- One sheet of the iron core that carries the magnets of a ten-pole motor rotor.
- The core is two packs, each 30 mm high, end to end. Each pack must hold together as one piece before it meets the shaft.
- Shaft: 32.04 mm, with a keyway 6 wide whose floor is 14 mm from the axis. The packs are pressed on.
- Magnets: ten to a pack, glued on at radius 37, each spanning 33.9°. They need placing round the rim.
- The two magnet rows must stand 3° apart, to smooth the torque.
- The stator's sheets each leave a waste disc of 83.6 mm.
- Peak torque 28.7 N m over both packs; 3,000 rpm; about 100 °C.
- 2.36 million sheets a year.

The core carries flux that ripples as the magnets pass the stator's teeth, so it is built from 0.5 mm electrical steel to limit eddy currents. At 75.6 mm over its ribs, the sheet fits within the stator's 83.6 mm waste disc. One progressive die stamps both, and the rotor costs no extra strip.

Ten ribs, 1.2 mm wide and 0.8 high, sit in the 1.36 mm gaps between magnets and place them for gluing.

A tab 5.85 mm wide runs in the shaft's keyway. The ribs are set 1.5° off the tab's middle line. Turning one pack over puts its ribs 1.5° to the other side, which gives the 3° between rows from a single sheet shape.

Four half-sheared dimples, 1.6 mm across on a radius of 27, stand up 0.3 mm into the next sheet. They clinch the pack inside the die, without weld or glue. The 32 mm bore is 0.04 under the shaft's seat for the press fit.

The model, in FreeCAD:

```python
"""Rotor lamination."""

import math
import FreeCAD as App
import Part
from FreeCAD import Vector

QUARTERS = (0, 90, 180, 270)
SHEET = 0.5
DIMPLE_D = 1.6
DIMPLE_H = 0.3
ROTOR_DIMPLE_R = 27
POLES = 10
ROW_OFFSET = 3
CORE_R = 37
RIB_W = 1.2
RIB_H = 0.8
CORE_SEAT = 32
TAB_DEEP, TAB_PLAY = 2, 0.15  # a tab clocks each pack; the rear one is turned over, which offsets its row
KEY_W = 6
Z = Vector(0, 0, 1)


def polar(r, angle):
    return r * math.cos(math.radians(angle)), r * math.sin(math.radians(angle))


def circle_of(r, first, angles=QUARTERS):
    return [polar(r, first + a) for a in angles]


ROTOR_DIMPLES = circle_of(ROTOR_DIMPLE_R, 45)


def rounded_plate(x, y, length, width, radius):
    """A plate of sheet thickness centred on x, y, with rounded corners."""
    box = Part.makeBox(length, width, SHEET, Vector(x - length / 2, y - width / 2, 0))
    corners = [e for e in box.Edges if e.BoundBox.ZLength > SHEET / 2]
    return box.makeFillet(radius, corners)


def rotor_blank():
    first = 180 / POLES - ROW_OFFSET / 2
    # the seams of the core and the bore lie under a rib and under the tab
    core = Part.makeCylinder(CORE_R, SHEET).rotated(Vector(), Z, first)
    rib = rounded_plate(CORE_R, 0, 2 * RIB_H, RIB_W, 0.3)
    # ribs that place the magnets
    ribs = [rib.rotated(Vector(), Z, first + i * 360 / POLES) for i in range(POLES)]
    bore = Part.makeCylinder(CORE_SEAT / 2, SHEET).rotated(Vector(), Z, 90)
    tab = rounded_plate(0, CORE_SEAT / 2 + TAB_PLAY, KEY_W - TAB_PLAY, 2 * TAB_DEEP, 0.3)
    return core.multiFuse(ribs).cut(bore).fuse(tab).removeSplitter()


dimples = ROTOR_DIMPLES

sheet = rotor_blank()
sheet = sheet.multiFuse(
    [Part.makeCylinder(DIMPLE_D / 2, SHEET + DIMPLE_H, Vector(x, y, 0)) for x, y in dimples]
).removeSplitter()
for x, y in dimples:
    sheet = sheet.cut(Part.makeCylinder(DIMPLE_D / 2, DIMPLE_H, Vector(x, y, 0)))

result = sheet.removeSplitter()
Part.show(result)
```
